Background: two legs of a 10 t motion platform stand on one welded pedestal. This is its bottom plate, which must come off the base and return to the same place.

Datum: the point midway between and below the two leg joints; "out" is away from the machine's middle.

- Base plate below: six M16 threads at 5, 90 and 175 mm out, 217 mm to either side. Two 16 mm dowels, ground to m6, stand up 16 mm at 225 mm out, also 217 mm to either side.
- Welded on top: three upright webs, 35 mm thick, at 0 and ±165 mm sideways, from 34 mm in to 215 mm out; and a plate 410 mm wide, leaning 28° inward, from 79 to 34 mm in.
- A second leaning plate of the same width ends just above the foot, from 215 to 261 mm out, without touching.
- Load at the motors' peak: 110 kN sideways in mid-position, and about 130 kN with the deck low.
- Yearly need: 36.

The foot must spread the webs' load to the bolts and stay flat after heavy welding. I use S355 flat bar, 40 mm thick, sawn to 400 × 480 mm; it ends up 35 mm thick, like the webs. It reaches under both leaning plates. The underside is faced down to that size once the pedestal is welded, since the welds will bow it, and the holes are made after that.

Six M16 screws of class 12.9, at 125 kN each, hold 6 × 125 × 0.15 = 112 kN by friction, just above the 110 kN of mid-position. The two dowels take the rest when the deck is low, and bring the pedestal home to its place.

The bolt rows lie 217 mm out to the sides, 12 mm beyond the edges of the 410 mm plates that lean over them, so a hex key can come straight down. The screw heads also stay 22 mm clear of the webs. The dowel holes are reamed to 16.03 mm, through the same jig as those in the base plate, which leaves the dowels 0.01 to 0.02 mm of play. They stop 18 mm deep, so the top stays closed.

CAD program (CadQuery, mm):

```python
"""Pedestal foot."""

import cadquery as cq

SIDES = (-1, 1)
LOWER_R = 2535
CLEARANCE = {6: 6.6, 8: 9, 10: 11, 12: 13.5, 16: 17.5, 20: 22}
DOWEL_D = 16
DOWEL_L = 32
DOWEL_PLAY = 0.03

FOOT_FROM, FOOT_TO, FOOT_W, FOOT_T = 2400, 2800, 480, 35
FOOT_BOLTS = [(r - LOWER_R, 217 * s) for r in (2540, 2625, 2710) for s in SIDES]
FOOT_DOWELS = [(2760 - LOWER_R, 217 * s) for s in SIDES]

foot = (
    cq.Workplane("XY", origin=((FOOT_FROM + FOOT_TO) / 2 - LOWER_R, 0, 0))
    .box(FOOT_TO - FOOT_FROM, FOOT_W, FOOT_T, centered=(True, True, False))
    .faces(">Z")
    .workplane(origin=(0, 0, 0))
    .pushPoints(FOOT_BOLTS)
    .hole(CLEARANCE[16])
    # A dowel is tight in one piece and has play in the other.
    .faces("<Z")
    .workplane(origin=(0, 0, 0))
    .pushPoints(FOOT_DOWELS)
    .hole(DOWEL_D + DOWEL_PLAY, DOWEL_L / 2 + 2)
)

result = foot
```
